- One long side of a machine's frame; joins front and rear cross bars and carries a bridge column on its outer face.
- Datum: y from the front end, z from mid-height.
- Cross bars, 12 thick, butt on the inner face at y 6 and 552: M5 threads at z ±45, 5 mm dowels at z ±28.
- Column outside: M8 screws at y 475 and 527, z ±35; 6 mm dowels at the same y, z 0, the rear one with a 9 mm shoulder 2 thick. Its cable mouth is 28 wide, 80 high, at y 501.
- Base plate below and console ledge above, 138.5 apart: M6 screws at y 16 and 582, below also at 242.
- The console's wall passes 2.5 outside the bar.
- The column brings up to 38 N m sideways.
- Left and right: 600 a year.

Left and right differ only by a half turn about the bar's length, so I make the hole pattern alike above and below mid-height. One part then serves both sides.

It is 12 mm 6061 plate, 594 mm long, milled and left bare. That thickness gives the column's M8 screws 12 mm of thread. Their share of the 38 N m is 38 / 0.07 / 2 = 270 N each.

The cross bars' M5 heads sink into 5.5 mm counterbores, because the wall is only 2.5 mm away. At each cross bar one dowel enters a reamed hole and the other a slot, so a small error in their distance does no harm. The rear column dowel has a recess for its shoulder.

Two windows, 84 mm high, take out about 1 kg; a third continues the column's cable mouth. M6 threads, 15 mm deep, lie in both long edges.

The model, in CadQuery:

```python
"""Side bar. Alike above and below its middle, so that it serves both sides; x points outward, and the front end lies at y = 18."""

import math
import cadquery as cq

SIDES = (-1, 1)
PITCH = {3: 0.5, 4: 0.7, 5: 0.8, 6: 1.0, 8: 1.25}
CLEAR = {3: 3.4, 4: 4.5, 5: 5.5, 6: 6.6, 8: 9}
COUNTERBORE = {3: (6, 3.5), 4: (8, 4.5), 5: (9.5, 5.5), 8: (14, 9)}
DOWEL_D = 6
DIAMOND_SINK = (9.5, 2.2)
LOCATOR_SLIP = 5.02
LOCATOR_SLOT = 6
LEAD_IN = 0.5
DRILL_POINT = 140
SHEET = 1.5
FOOT_H = 15
DECK_Z = 160
DECK_T = 2
TOP_Z = DECK_Z - DECK_T
BASE_T = 3
FLOOR_Z = FOOT_H + BASE_T
BAR_T = 12
SIDE_BAR_END = 612
SIDE_BAR_H = TOP_Z - SHEET - FLOOR_Z
SIDE_BAR_SCREWS_Y = (34, 260, 600)
CORNER_SCREWS_Z, CORNER_PINS_Z = (-45, 45), (-28, 28)
Y_STROKE = 400
END_PAST = 67
TABLE_Y = 97
BED_MID = TABLE_Y + Y_STROKE / 2
BED_HALF = Y_STROKE / 2 + END_PAST
CROSS_Y = [BED_MID + s * (BED_HALF + BAR_T / 2) for s in SIDES]
COLUMN_BOLTS_Y = (493, 545)
COLUMN_BOLTS_Z = (-35, 35)
DUCT_Y = (503, 535)
DUCT_MOUTH = (28, 50)
DUCT_MID = sum(DUCT_Y) / 2


def span(size, middle=0):
    return middle - size / 2, middle + size / 2


def tapped(d, depth):
    """Blind threads: the pilot runs three pitches further."""
    r, end = (d - PITCH[d]) / 2, depth + 3 * PITCH[d]
    tip = end + r / math.tan(math.radians(DRILL_POINT / 2))
    return (
        cq.Workplane("XZ")
        .polyline([(0, 0), (d / 2, 0), (d / 2, -depth), (r, -depth), (r, -end), (0, -tip)])
        .close()
        .revolve(360, (0, 0, 0), (0, 1, 0))
    )


def oblong(ys, height, r):
    """A window through the bar, with rounded corners."""
    return (
        cq.Workplane("XY")
        .box(BAR_T, ys[1] - ys[0], height)
        .edges("|X")
        .fillet(r)
        .translate((0, sum(ys) / 2, 0))
    )


face, top = BAR_T / 2, SIDE_BAR_H / 2
front = CROSS_Y[0] - BAR_T / 2
bar = cq.Workplane("XY").box(BAR_T, SIDE_BAR_END - front, SIDE_BAR_H).translate((0, (front + SIDE_BAR_END) / 2, 0))

for ys in ((58, 245), (275, 440)):
    bar = bar.cut(oblong(ys, 84, 12))
bar = bar.cut(oblong(span(DUCT_MOUTH[0], DUCT_MID), DUCT_MOUTH[1] + 30, 7))

bar = (
    bar.copyWorkplane(cq.Workplane("YZ", origin=(face, 0, 0)))
    .pushPoints([(y, z) for y in CROSS_Y for z in CORNER_SCREWS_Z])
    .cboreHole(CLEAR[5], *COUNTERBORE[5])
    # A reamed hole, and a slot that points at it: they go over two dowels whose distance is a little off.
    .pushPoints([(y, CORNER_PINS_Z[0]) for y in CROSS_Y])
    .cskHole(LOCATOR_SLIP, LOCATOR_SLIP + 2 * LEAD_IN, 90)
    .pushPoints([(y, CORNER_PINS_Z[1]) for y in CROSS_Y])
    .slot2D(LOCATOR_SLOT, LOCATOR_SLIP, 90)
    .cutBlind(-BAR_T)
    .pushPoints([(y, z) for y in COLUMN_BOLTS_Y for z in COLUMN_BOLTS_Z])
    .hole(8)
    .pushPoints([(COLUMN_BOLTS_Y[0], 0)])
    .cskHole(DOWEL_D, DOWEL_D + 2 * LEAD_IN, 90)
    .pushPoints([(COLUMN_BOLTS_Y[1], 0)])
    .cboreHole(DOWEL_D, *DIAMOND_SINK)
)

for y in SIDE_BAR_SCREWS_Y:
    thread = tapped(6, 15).translate((0, y, top))
    bar = bar.cut(thread).cut(thread.mirror("XY"))

result = bar
```
